People walk past the side panels of our wash cabinet, so these must stay below 50 °C while the chamber behind them runs at 60 °C. A limiter cuts the heating at 85 °C. Please design the insulation for the largest field of each side wall; the same piece goes on the left and the right, 80 a year.

The field lies between two upright ribs, 700 apart face to face. Below, a frame tube ends 660 above the floor. Above, the field ends level with the chamber's roof at 1,890, where the roof's own insulation continues. From the chamber's steel wall to the inside of the outer sheet is 25. The outer sheet must lie flat on the ribs.

The insulation carries only itself, and has to stay in place before the sheet goes on. Steam or detergent may get in behind the sheet. Take the room at 20 °C.

Closed-cell nitrile foam suits this gap: it insulates, weighs little and doesn't soak up water if steam gets in. It is good for 105 °C, where polystyrene foam would soften on an 85 °C wall. A plain rectangle is cut from sheet, which needs no tool at 80 a year, and is glued to the chamber wall so that it stays up until the outer sheet is on.

It is 24 thick in a gap of 25. The last millimetre keeps the foam from pushing the sheet off its ribs. With some 0.04 W/m·K for the foam and 8 W/m²·K from sheet to room, even an 85 °C wall passes only 65 / (0.024 / 0.04 + 1 / 8) = 90 W/m². That warms the sheet to 20 + 90 / 8 = 31 °C. Over the ribs, which bridge the foam, it gets hotter, and that has to be measured.

The mat is 694 wide and 1,227 high. That leaves 3 at each rib and 3 above the frame tube, so it drops in without trimming. Its top is flush with the roof, where the next insulation covers the edge.

The model, in CadQuery:

```python
"""Front wall mat."""

import cadquery as cq

HEIGHT = 1915
RIB = 25
ROOF_Z = HEIGHT - RIB
RIM_Z = 660  # top of the tube over the seam of tank and chamber
RIB_X = (305, 1030, 1665)


def wall_mat(first, last, bottom=RIM_Z):
    """Fills the field between two ribs, whose middles are given."""
    width = last - first - RIB - 6
    return (
        cq.Workplane("XY", origin=(0, 0, bottom + 3))
        .box(width, RIB - 1, ROOF_Z - bottom - 3, centered=(True, False, False))
    )


result = wall_mat(*RIB_X[:2])
```
